- This is a corner leg of the welded tower that carries a robot's ball shooter.
- Datum: the middle of its foot, on a level frame rail 25.4 mm wide. The leg leans 14.5° from vertical, toward the robot's middle.
- At the top it meets a 25.4 mm square cross bar, whose axis lies 685.8 mm up the leg's own axis.
- A deck bracket is welded to its inboard side about 454 mm up, and a gusset to its outboard side at the foot.
- On two of the three, a bearing block sits on the face that looks out along the robot. Its two M5 screws, 95 and 143 mm up the leg, can be reached from that face only.
- Worst load: a stalled arm motor puts 43 N m into one leg near that block, in the plane of the lean.
- Welding may pull the tower slightly out of place.
- Three a year, all alike.

Everything that joins this leg wants a flat face, and the rail and cross bar are both 25.4 mm wide. So I use 25.4 mm square tube in 6061-T6, which welds well, with a 3.2 mm wall.

The load case is bending. At the weakest section, across a hole for a threaded insert, 43 N m gives about 28 MPa. That leaves room for the strength lost beside the welds.

The foot is sawn at 14.5° so that it stands flat on the rail. The top is cut square at 673.1 mm, where it meets the side of the cross bar.

A screw cannot get a nut inside a closed tube, so the bearing block's screws go into M5 rivet nuts. Their 7 mm holes, with a 0.5 mm countersink, are drilled after welding. Then the block's place does not depend on how far the weld has pulled.

The model, in build123d:

```python
"""Leg. About the middle of its foot; x runs up the leg's own axis, 14.5 degrees from vertical, and the bearing block's face is at +z."""

import math
from build123d import *

INCH = 25.4
RIVET_NUTS = {4: (6, 9, 3.5), 5: (7, 11, 4.5)}  # hole, set length, and where the thread begins
BREAK = 0.5  # depth of the countersink for a rivet nut's head
WALL = 3.2
TUBE = INCH
LEAN = 14.5
LEG_L = 26.5 * INCH
PILLOW_BOLTS = 24
FOOT_S = 119


def polar(r, angle):
    return r * math.cos(math.radians(angle)), r * math.sin(math.radians(angle))


def rivet_holes(d, places, wall=WALL):
    with Locations(*places):
        CounterSinkHole(RIVET_NUTS[d][0] / 2, RIVET_NUTS[d][0] / 2 + BREAK, wall, 90)


def box_tube(length, w=TUBE, h=TUBE, wall=WALL):
    """Stock tube along x, about the origin."""
    with BuildPart() as tube:
        with BuildSketch(Plane.YZ):
            Rectangle(w, h)
            Rectangle(w - 2 * wall, h - 2 * wall, mode=Mode.SUBTRACT)
        extrude(amount=length / 2, both=True)
    return tube.part


def pillow_nuts(s):
    return [Pos(s + u, 0, TUBE / 2) for u in (-PILLOW_BOLTS, PILLOW_BOLTS)]


with BuildPart() as piece:
    with Locations(((LEG_L - TUBE) / 2, 0, 0)):
        add(box_tube(LEG_L + TUBE))
    split(bisect_by=Plane((0, 0, 0), z_dir=(polar(1, LEAN)[0], 0, polar(1, LEAN)[1])))
    rivet_holes(5, pillow_nuts(FOOT_S))

result = piece.part
```
